- Closes the front of a small hydraulic ram and of the oil tank round it, guides the rod, and stops it at full stroke.
- Datum: the cylinder's front end face; forward is positive.
- Cylinder: M50 x 1.5 outside, threaded for 20 mm behind the datum. Its far end screws into a valve block on a copper washer, and this piece must drive it home. Oil at 23 MPa over 47 mm pushes it back. A 4 mm hole in its wall, 30 mm behind the datum, vents the room ahead of the piston into the tank and must stay open, so this piece's seals hold back only the tank's oil.
- Tank: 76 mm outside, bored 72 mm, ending at +11.4 mm.
- Rod: 25 mm, with a 34 mm collar that arrives with up to 22.6 kN. Side load on the guide is 1.5 kN.
- Bought parts: rod bush 25 x 28 x 20, O-rings 24 x 3 (rod) and 68 x 2.5 (tank), wiper 25 x 33 x 4.
- Hosed daily. 400 a year.

The hardest job is the clamping. The oil pushes with 23 MPa x 1,735 mm2 = 40 kN. About 450 N·m on an M50 thread gives 45 kN, so the cap gets a milled hexagon, 46 mm across flats and 16 mm long.

It is turned from 304 bar, like the cylinder, so the threads get anti-seize against galling. The socket has 14 mm of thread and a 4 mm relief, and its floor seats on the cylinder's end. The rod's collar meets the same floor. Tightening already puts about 45 kN on the thread, and the collar adds at most its 22.6 kN: 67.6 kN over the thread's roughly 1,100 mm2 of shear area is 61 MPa, about half of what 304 yields at in shear.

Socket, bush seat and O-ring groove are cut in one chucking, so the rod runs true to the bore. Ahead of the bush the hole is 25.3 mm, so the rod bears only on the bush. The wiper sits at the mouth behind a 1.5 mm lip.

Outside, a 71.7 mm spigot carries the tank's O-ring in a 68 mm groove, squeezed 20%. A 76 mm flange covers the tank's end, 0.6 mm clear, so the tank floats on its seals.

CAD program (CadQuery, mm):

```python
"""Cap. z = 0 is the spigot's rear end, 18 mm behind the datum; z points forward."""

import math

import cadquery as cq

PIN_D = 16
BUSH_D = 18
BUSHES = {10: 12, PIN_D: BUSH_D, 20: 23, 25: 28}  # ISO 3547 wrapped bushes by shaft: their seats
TANK_D = 76
CAP_FLANGE, CAP_HEX, CAP_HEX_L = 8, 46, 16
ROD_D = 25
CYLINDER_D = 50
SPIGOT_D = 71.7
SOCKET_L = 18
RELIEF_L = 4
CAP_SPIGOT_L = 30
ROD_BUSH_L = 20
TANK_GROOVE = (68, 3.4)
ROD_GROOVE = (30, 4)
ROD_WIPER = (33, 4)
WIPER_LIP = 1.5


def turned(outside, inside):
    """A round piece about z, from (diameter, z) points that rise along its outside and along its bore."""
    points = [(d / 2, z) for d, z in outside + inside[::-1]]
    return cq.Workplane("XZ").polyline(points).close().revolve(360, (0, 0, 0), (0, 1, 0))


def groove(d, z, root, width):
    return [(d, z), (root, z), (root, z + width), (d, z + width)]


def tip(d, z, c=1):
    return [(d, z - c), (d - 2 * c, z)]


def socket(floor, mouth):
    """The M50 x 1.5 socket that takes the cylinder, from its floor to its mouth."""
    way = 1 if mouth > floor else -1
    return [(CYLINDER_D + 0.6, floor), (CYLINDER_D + 0.6, floor + way * RELIEF_L), (CYLINDER_D, floor + way * RELIEF_L), (CYLINDER_D, mouth)]


CAP_FACE = CAP_SPIGOT_L + CAP_FLANGE
CAP_L, CAP_GROOVE_Z, ROD_BUSH_END = CAP_FACE + CAP_HEX_L, 18, SOCKET_L + ROD_BUSH_L
ROD_GROOVE_Z, ROD_WIPER_Z, CAP_CLEAR = ROD_BUSH_END + 2, CAP_L - WIPER_LIP - ROD_WIPER[1], ROD_D + 0.3  # the rod touches only the bush
CAP = [(SPIGOT_D - 2, 0), (SPIGOT_D, 2)] + groove(SPIGOT_D, CAP_GROOVE_Z, *TANK_GROOVE) + [(SPIGOT_D, CAP_SPIGOT_L), (TANK_D, CAP_SPIGOT_L)] + tip(TANK_D, CAP_FACE) + [(54, CAP_FACE), (54, CAP_L - 2), (CAP_HEX, CAP_L)]
BUSH_SEAT = [(BUSHES[ROD_D] + 1, SOCKET_L), (BUSHES[ROD_D], SOCKET_L + 1), (BUSHES[ROD_D], ROD_BUSH_END), (CAP_CLEAR, ROD_BUSH_END)]
CAP_MOUTH = [(CAP_CLEAR, ROD_WIPER_Z), (ROD_WIPER[0], ROD_WIPER_Z), (ROD_WIPER[0], CAP_L - WIPER_LIP), (ROD_WIPER[0] - 2.5, CAP_L - WIPER_LIP), (ROD_WIPER[0] - 2.5, CAP_L)]
CAP_BORE = socket(SOCKET_L, 0)[::-1] + BUSH_SEAT + groove(CAP_CLEAR, ROD_GROOVE_Z, *ROD_GROOVE) + CAP_MOUTH

around_hex = (
    cq.Workplane("XY")
    .workplane(offset=CAP_FACE)
    .circle(TANK_D / 2)
    .polygon(6, CAP_HEX / math.cos(math.pi / 6))
    .extrude(CAP_HEX_L)
)

result = turned(CAP, CAP_BORE).cut(around_hex)
```
